A survey aircraft's battery lies under its hub and is changed in the field without tools. This part holds it and also carries the instruments below.

Datum: the top of four rail clamps (z = 0), at the aircraft's centre; the nose is -y.
- Clamps: M3 threads at x = ±68 and ±87, y = ±31.
- Battery: 78 x 220 x 52 mm, 1.9 kg, from y = -128 to 92. It slides in from the front; its rear end is soft and gets a 2 mm pad. It also lies on a 2 mm pad.
- Two 20 mm straps go round battery and part at y = -72 and 35.
- Four rubber mounts, 20 mm across, hang from z = 0 on M4 screws at x = ±55, y = -57 and 40.
- A radio below reaches up to z = -19; the hub begins at z = 56.5.
- Landing load: 230 N down. 50 a year.

One bent sheet does it all: a channel guides the battery, and wings on both sides lie on the clamps and carry the mounts. It is 2 mm 5052, which bends to a 2 mm inside radius without cracking, laser-cut flat and given five bends.

The channel is 84 mm wide inside, so the 78 mm pack slides in easily. Its floor hangs down to z = -15. That leaves 4 mm over the radio, where a strap can pass, and with the pad it puts the pack's top at z = 41, under the hub.

At the tail, a 40 mm tongue of the floor is bent up as a stop. It stands 3 mm behind the pack: 2 for the pad and 1 for a long pack. The front stays open.

Slots 21 mm long at the foot of the walls let the straps pass under the floor and hold them in place. Three windows lighten the floor, and the wings are cut back where no clamp or mount needs them.

The model, in FreeCAD:

```python
"""Battery tray. A channel that hangs between the rails by its wings. Its walls guide the pack, and the tongue at its tail stops it."""

import math
import FreeCAD as App
import Part
from FreeCAD import Vector

CLEAR = {2: 2.4, 2.5: 2.9, 3: 3.4, 4: 4.5}
RAIL_X = 77.5
CLAMP_Y = 31
CLAMP_W = 26
CLAMP_HOLES = (-9.5, 9.5)
SHEET_T, BEND_R = 2, 2
TRAY_W, TRAY_DROP, TRAY_LIP, TRAY_SHORT, STOP_W, STOP_FOOT = 84, 15, 9, 6, 40, 4  # the bay is 67.5 high; with straps round the pack and screw heads under the hub, it takes packs of up to 81 x 63
TRAY_WINDOWS, TRAY_WINDOW_W = [(-101, 24), (-18, 70), (64, 22)], 40  # y, length
BATTERY = (78, 220, 52)
BATTERY_Y = -18
PAD_T = 2
STRAP_Y = (-72, 35)
STRAP_SLOT = (38.5, 21, 5.5)
DAMPER_X = 55
DAMPER_Y = (-57, 40)


def outline(*corners):
    """The face inside anticlockwise (x, y) or (x, y, fillet radius) corners."""
    bends = []
    for before, here, after in zip(corners[-1:] + corners[:-1], corners, corners[1:] + corners[:1]):
        at, radius = Vector(here[0], here[1], 0), here[2] if len(here) > 2 else 0
        back = (Vector(before[0], before[1], 0) - at).normalize()
        on = (Vector(after[0], after[1], 0) - at).normalize()
        if radius:
            half = back.getAngle(on) / 2
            reach = radius / math.tan(half)
            middle = at + (back + on).normalize() * (radius / math.sin(half) - radius)
            bends.append((at + back * reach, middle, at + on * reach))
        else:
            bends.append((at, None, at))
    edges = []
    for (start, middle, end), following in zip(bends, bends[1:] + bends[:1]):
        if middle is not None:
            edges.append(Part.Arc(start, middle, end).toShape())
        edges.append(Part.LineSegment(end, following[0]).toShape())
    return Part.Face(Part.Wire(edges))


def both_sides(*corners):
    """An outline that is symmetric about x = 0, from its right half, listed upward."""
    return outline(*corners, *((-c[0], *c[1:]) for c in reversed(corners)))


CLAMP_AT = [(x, y) for x in (RAIL_X, -RAIL_X) for y in (-CLAMP_Y, CLAMP_Y)]
TRAY_SCREW_AT = [(x + dx, y) for x, y in CLAMP_AT for dx in CLAMP_HOLES]
DAMPER_AT = [(x, y) for y in DAMPER_Y for x in (DAMPER_X, -DAMPER_X)]
BATTERY_FRONT, BATTERY_BACK = BATTERY_Y - BATTERY[1] / 2, BATTERY_Y + BATTERY[1] / 2
STOP_Y = BATTERY_BACK + PAD_T + 1
STOP_ROOT = [(STOP_W / 2, BATTERY_BACK - TRAY_SHORT, STOP_FOOT), (STOP_W / 2, STOP_Y - BEND_R)]
TRAY_EDGE, TRAY_EAR, TRAY_WING = TRAY_W / 2 + SHEET_T + TRAY_LIP, DAMPER_X + 12, RAIL_X + CLAMP_W / 2 + 1
TRAY_PLAN = [(TRAY_EDGE, BATTERY_FRONT + TRAY_SHORT, 4), (TRAY_EDGE, DAMPER_Y[0] - 26, 8), (TRAY_EAR, DAMPER_Y[0] - 8, 8), (TRAY_EAR, -CLAMP_Y - 10, 4),
             (TRAY_WING, -CLAMP_Y - 8, 4), (TRAY_WING, -CLAMP_Y + 8, 4), (RAIL_X - 4, -CLAMP_Y + 17, 6), (RAIL_X - 4, CLAMP_Y - 17, 6), (TRAY_WING, CLAMP_Y - 8, 4),
             (TRAY_WING, CLAMP_Y + 8, 4), (TRAY_EAR, CLAMP_Y + 14, 6), (TRAY_EDGE, DAMPER_Y[1] + 22, 8), (TRAY_EDGE, BATTERY_BACK - TRAY_SHORT, 4)]

inside, outside, floor, outer_r = TRAY_W / 2, TRAY_W / 2 + SHEET_T, SHEET_T - TRAY_DROP, BEND_R + SHEET_T
slot_x, slot_l, slot_h = STRAP_SLOT

profile = both_sides((outside, -TRAY_DROP, outer_r), (outside, 0, BEND_R), (TRAY_WING, 0), (TRAY_WING, SHEET_T), (inside, SHEET_T, outer_r), (inside, floor, BEND_R))
profile.Placement = App.Placement(Vector(0, -BATTERY[1], 0), App.Rotation(Vector(1, 0, 0), 90))
tray = profile.extrude(Vector(0, 2 * BATTERY[1], 0))

plan = both_sides(*TRAY_PLAN, *STOP_ROOT)
plan.translate(Vector(0, 0, -TRAY_DROP))
tray = tray.common(plan.extrude(Vector(0, 0, 2 * TRAY_DROP)))

root, back = BATTERY_BACK - TRAY_SHORT, STOP_Y + SHEET_T
tongue = outline((root, -TRAY_DROP), (back, -TRAY_DROP, outer_r), (back, 0), (STOP_Y, 0), (STOP_Y, floor, BEND_R), (root, floor))
tongue.Placement = App.Placement(Vector(-STOP_W / 2, 0, 0), App.Rotation(Vector(1, 1, 1), 120))
tray = tray.fuse(tongue.extrude(Vector(STOP_W, 0, 0))).removeSplitter()

cuts = []
for y, length in TRAY_WINDOWS:
    window = both_sides((TRAY_WINDOW_W / 2, y - length / 2, 8), (TRAY_WINDOW_W / 2, y + length / 2, 8))
    window.translate(Vector(0, 0, -TRAY_DROP - 1))
    cuts.append(window.extrude(Vector(0, 0, SHEET_T + 2)))
for x in (slot_x, -outside):
    for y in STRAP_Y:
        cuts.append(Part.makeBox(outside - slot_x, slot_l, slot_h, Vector(x, y - slot_l / 2, -TRAY_DROP)))
for x, y in TRAY_SCREW_AT:
    cuts.append(Part.makeCylinder(CLEAR[3] / 2, SHEET_T + 2, Vector(x, y, -1)))
for x, y in DAMPER_AT:
    cuts.append(Part.makeCylinder(CLEAR[4] / 2, SHEET_T + 2, Vector(x, y, -1)))

result = tray.cut(cuts).removeSplitter()
Part.show(result)
```
